A sliding table runs on a miniature rail along the top of a 20 mm wide slotted beam, and must never run off the rail's ends. One of these pieces ends the travel at each end. Heights are from the top of the beam. The moving part to be stopped is a flat-faced block 30 mm wide, from 13 to 45 mm high; below it is the rail carriage, which must not be hit and whose ends lie 2.3 mm behind that face. A bought rubber buffer, 10 mm across and 3 thick, is glued to the stop and takes the contact. The drive can push with 200 N. The beam's slot takes M5 nuts. It works outdoors, and 20 are needed a year.

The buffer has to meet the moving block and miss the carriage below it. I centre it 19 mm up, so it covers 14 to 24 and clears the carriage's top by 1 mm. That makes the stop 25 mm high. It is 20 wide, like the beam, and 16 long.

One M5 screw into the slot holds it, so the end of travel can be set by sliding it. Pushed with 200 N at 19 mm, it tries to tip about its edge, 8 mm from the screw. That adds 200 x 19/8 = 475 N to the screw. To stay put by friction at 0.15 it needs 1.3 kN of clamping.

A 9 mm counterbore from the top leaves 13 mm under the head, so an M5 x 18 reaches 5 mm into the slot, right through the nut. The thinnest wall beside the counterbore is 3.5 mm. I mill it from 6061 bar and anodise it.

CAD program (build123d, mm):

```python
"""Stop block."""

from build123d import *

X, Y, Z = Vector(1, 0, 0), Vector(0, 1, 0), Vector(0, 0, 1)
ORIGIN = Vector(0, 0, 0)
BASE = (Align.CENTER, Align.CENTER, Align.MIN)
CLEAR = {3: 3.4, 4: 4.5, 5: 5.5, 6: 6.6}
SINK = {3: 6.2, 5: 9}
STOP = (16, 20, 25)
STOP_GRIP = 13


def at(point, z=Z, x=None):
    """A place whose z and x point as given."""
    return Location(Plane(origin=point, z_dir=z, x_dir=x if x is not None else (X if abs(z.dot(X)) < 1e-9 else Y.cross(z) if abs(z.dot(Y)) < 1e-9 else z.cross(X))))


def boss(points, way, d, length, mode=Mode.ADD):
    """Round bosses that start at the points."""
    with Locations(*[at(p, way) for p in points]):
        Cylinder(d / 2, length, align=BASE, mode=mode)


def holes(points, way, d, depth):
    boss(points, way, d, depth, Mode.SUBTRACT)


with BuildPart() as stop:
    Box(*STOP, align=BASE)
    holes([ORIGIN], Z, CLEAR[5], STOP[2])
    holes([Z * STOP_GRIP], Z, SINK[5], STOP[2])

result = stop.part
```
